Nearly everything in a switch cabinet 205 mm wide hangs on its back, which stands between a floor and a roof 545 mm apart and is welded to the side walls. Inside, from its centre: three device rails at 195 and 65 up and 65 down, each on two M5 screws at 24 and 64 left; a 4.5 kg servo amplifier, 170 deep, on M5 at 42 right, 100 up and 170 down; an earth bar at 15 and 73 left, 152 down; a connector block, 104 x 60, at 26 left and 222 down, on M5 40 above and below. Outside, but still as seen from inside, a 4 kg braking resistor on M5 at 15 right, 155 up and 185 down, its cable through an M16 gland at 55 right, 215 down. IP54; 60 a year.

Using the back itself as the mounting plate saves a second panel and its depth. For that it has to hold threads, so it is 5 mm S235 plate: six turns for each M5 screw and three for the M16 x 1.5 gland. No nuts are needed on the far side, which matters because devices hang on both faces.

The load is small. The amplifier's weight acts 85 mm out and gives 4.5 x 9.81 x 0.085 = 3.8 N m, shared by screws 270 mm apart.

The connector block gets a window of 94 x 52 mm, which leaves 5 mm under its gasket at the sides and 4 mm above and below.

The plate is 205 x 545 mm. The laser cuts outline, window and holes, then the 14 M5 holes and the gland's are tapped. It is too long for the tumbler, so its edges are broken on the mill.

The part in CadQuery (millimetres):

```python
"""Cabinet back, seen from inside; its outer face lies on z = 0."""

import cadquery as cq


def row(count, pitch):
    """Evenly spaced places about zero."""
    return [(k - (count - 1) / 2) * pitch for k in range(count)]


def grid(xs, ys):
    return [(x, y) for x in xs for y in ys]


CABINET_W = 205
CABINET_H = 555
CAP_T = 5
WALL_H = CABINET_H - 2 * CAP_T
DIN_X = -44
DIN_ZS = (195, 65, -65)
DIN_XS = row(2, 40)
AMPLIFIER_AT = (42, -35)
AMPLIFIER_ZS = row(2, 270)
RESISTOR_AT = (15, -15)
RESISTOR_ZS = row(2, 340)
RESISTOR_GLAND = (55, -215)
BULKHEAD_AT = (-26, -222)
BULKHEAD_ZS = row(2, 80)
BULKHEAD_WINDOW = (94, 52)
EARTH_BAR_AT = (-44, -152)
EARTH_BAR_XS = row(2, 58)


def around(centre, spots):
    return [(centre[0] + u, centre[1] + v) for u, v in spots]


def window(centre, size):
    return (
        cq.Workplane("XY", origin=(*centre, 0))
        .box(*size, CAP_T, centered=(True, True, False))
        .edges("|Z")
        .fillet(3)
    )


DIN_TAPS = around((DIN_X, 0), grid(DIN_XS, DIN_ZS))
PANEL_TAPS = around(AMPLIFIER_AT, grid([0], AMPLIFIER_ZS)) + around(BULKHEAD_AT, grid([0], BULKHEAD_ZS)) + around(EARTH_BAR_AT, grid(EARTH_BAR_XS, [0]))
RESISTOR_TAPS = around(RESISTOR_AT, grid([0], RESISTOR_ZS))

result = (
    cq.Workplane("XY")
    .box(CABINET_W, WALL_H, CAP_T, centered=(True, True, False))
    .faces(">Z")
    .workplane(origin=(0, 0, 0))
    .pushPoints(DIN_TAPS + PANEL_TAPS + RESISTOR_TAPS)
    .hole(5)
    .pushPoints([RESISTOR_GLAND])
    .hole(16)  # M16 x 1.5
    .cut(window(BULKHEAD_AT, BULKHEAD_WINDOW))
)
```
